- Carries five water probes under a buoy, so that each can be changed by hand.
- Datum: top face and centre; angles from +x.
- Hangs on three pillars, hexagon 10, with M5 threads: radius 47 at 90, 234 and 306°.
- Probes on radius 38: pH at 270° (3/4 NPT thread, 26.7 across, a shoulder of 30 below, a locknut above, the thread reaching 18 up from the shoulder); oxygen at 198° (head 16.4); conductivity at 342° and temperature at 126° (15.4); turbidity at 54° (20.4).
- Each lead's plug, 14.5 across, has to pass through.
- A guard surrounds it at radius 85.
- The current pushes about 6 N on the pH probe, the largest.
- Always under water, down to freezing.
- 80 a year.

Five different probes need five exact bores, in a material that stays true in water and takes a thread. Acetal does both, and a disc turned from rod and bored on the mill needs no tool at 80 a year.

It is 116 across and 12 thick, well inside the guard. The pH probe's thread passes a plain hole of 27 and is clamped between its shoulder and its locknut, with 6 left above the disc for the nut.

The other four bores are 0.6 wider than their heads: 17, 16, 16 and 21. All pass the 14.5 plug. Each has an M5 set screw, which comes in from the rim at half thickness and pushes the head against the far side. One hex key thus frees any of them.

Three holes of 5.8 take the pillars' screws. A 25 hole goes through the middle.

CAD program (build123d, mm):

```python
"""Probe holder."""

import math
from build123d import *

BASE = (Align.CENTER, Align.CENTER, Align.MIN)
CUT = Mode.SUBTRACT
CLEAR_M5 = 5.8
PROBE_ANGLES = {"pH": 270, "oxygen": 198, "conductivity": 342, "temperature": 126, "turbidity": 54}
PROBE_AT = 38
PROBE_BORES = {"oxygen": 17, "conductivity": 16, "temperature": 16, "turbidity": 21}  # each passes its probe's plug
NPT_HOLE = 27
HOLDER_R = 58
HOLDER_T = 12
HOLDER_BORE = 25
HOLDER_EDGE = 1
PILLARS = (90, 234, 306)
PILLAR_AT = 47


def polar(r, angle, z=0.0):
    return (r * math.cos(math.radians(angle)), r * math.sin(math.radians(angle)), z)


def around(r, angles, z=0.0):
    """Places on a circle, each with its x axis pointing outward."""
    return [Location(polar(r, a, z), (0, 0, a)) for a in angles]


def radial(r, angles, z):
    """Places on a circle, each with its z axis pointing outward."""
    return [place * Rot(0, 90, 0) for place in around(r, angles, z)]


def turned(*points):
    """A body of revolution about z, from its (radius, height) outline."""
    with BuildPart() as body:
        with BuildSketch(Plane.XZ):
            Polygon(*points, align=None)
        revolve(axis=Axis.Z)
    return body.part


with BuildPart() as holder:
    add(turned((0, -HOLDER_T), (HOLDER_R - HOLDER_EDGE, -HOLDER_T), (HOLDER_R, HOLDER_EDGE - HOLDER_T), (HOLDER_R, -HOLDER_EDGE), (HOLDER_R - HOLDER_EDGE, 0), (0, 0)))
    Hole(HOLDER_BORE / 2)
    with Locations(polar(PROBE_AT, PROBE_ANGLES["pH"])):
        Hole(NPT_HOLE / 2)
    for name, bore in PROBE_BORES.items():
        with Locations(polar(PROBE_AT, PROBE_ANGLES[name])):
            Hole(bore / 2)
        with Locations(*radial(PROBE_AT, [PROBE_ANGLES[name]], -HOLDER_T / 2)):
            Cylinder(5 / 2, HOLDER_R, align=BASE, mode=CUT)  # M5 for the set screw
    with Locations(*around(PILLAR_AT, PILLARS)):
        Hole(CLEAR_M5 / 2)

result = holder.part
```
